A small brushed motor drives a servo's gear train through this pinion. Positions are from the motor's front face.

- Motor shaft: knurled from 1.3 to 2.7 mm, ten ridges, 1.7 mm over the crests and 1.3 mm at the roots.
- Mating wheel, acetal: 59 teeth, module 0.25, 20°, shift −0.35, centre distance 9.0 mm, face from 1.5 to 2.5 mm. Reduction 59:13.
- 3.9 mN m at the current limit, up to 15,000 rpm, reversing often.
- It turns in a bore of 4.5 mm, from 1.2 to 3.0 mm.
- It must not slip on the shaft or split when fitted.
- 100,000 a year, greased.

The tooth load is tiny: 3.9 mN m / 1.63 mm = 2.4 N. Grip on the shaft matters more. Unfilled PA6 is tough enough to take a press fit without cracking, and it runs well on acetal. At this size and quantity it is injection moulded.

The bore is 1.47 mm, so the 1.7 mm crests bite about 0.11 mm into each side and carry the torque by shape. A 0.1 mm lead-in starts the shaft squarely. Between crest and tooth root there is still about 0.55 mm of plastic.

Thirteen teeth of module 0.25, shifted by +0.35, match the wheel at 9.0 mm and stay thick at the root. The tip diameter is 3.9 mm, which leaves 0.3 mm to the surrounding bore. A length of 1.4 mm covers the whole knurl and overlaps the wheel by 0.2 mm at each end.

The model, in CadQuery:

```python
"""Motor pinion, from its end toward the motor at z = 0, which lies 1.3 mm in front of the motor's front face."""

import math
import cadquery as cq

LEAD_IN = 0.1
TEETH, MODULE, SHIFT, ADDENDUM, DEPTH = 13, 0.25, 0.35, 1, 2.25
PRESSURE_ANGLE, BACKLASH, ROUND_ROOT = 20, 0.04, 0.45  # backlash of each mesh; height of the root's arc in modules
PINION_L = 1.4
PINION_BORE = 1.47


def polar(radius, degrees):
    return radius * math.cos(math.radians(degrees)), radius * math.sin(math.radians(degrees))


def gear_outline():
    """Involute teeth with fully rounded roots, the first one on +X."""
    pressure = math.radians(PRESSURE_ANGLE)
    base = MODULE * TEETH / 2 * math.cos(pressure)
    tip = MODULE * (TEETH / 2 + ADDENDUM + SHIFT)
    root = tip - DEPTH * MODULE
    foot = root + ROUND_ROOT * MODULE
    involute = lambda angle: math.tan(angle) - angle
    at_base = (math.pi / 2 + 2 * SHIFT * math.tan(pressure) - BACKLASH / 2 / MODULE) / TEETH + involute(pressure)
    half = lambda r: math.degrees(at_base - involute(math.acos(min(base / r, 1))))
    radii = [base + (tip - base) * (k / 4) ** 1.5 for k in range(5)]
    pitch = 360 / TEETH
    outline = cq.Workplane("XY").moveTo(*polar(foot, -half(base)))
    for k in range(TEETH):
        middle = k * pitch
        rising = [polar(r, middle - half(r)) for r in radii]
        falling = [polar(r, middle + half(r)) for r in reversed(radii)]
        outline = (
            outline.lineTo(*rising[0])
            .spline(rising[1:], includeCurrent=True)
            .threePointArc(polar(tip, middle), falling[0])
            .spline(falling[1:], includeCurrent=True)
            .lineTo(*polar(foot, middle + half(base)))
            .threePointArc(polar(root, middle + pitch / 2), polar(foot, middle + pitch - half(base)))
        )
    return outline.close()


# a hole with a lead-in at its mouth
socket = (
    cq.Workplane("XZ")
    .polyline([
        (0, 0),
        (PINION_BORE / 2 + LEAD_IN, 0),
        (PINION_BORE / 2, LEAD_IN),
        (PINION_BORE / 2, PINION_L),
        (0, PINION_L),
    ])
    .close()
    .revolve(360, (0, 0), (0, 1))
)

# pressed onto the knurl of the motor shaft
result = gear_outline().extrude(PINION_L).cut(socket)
```
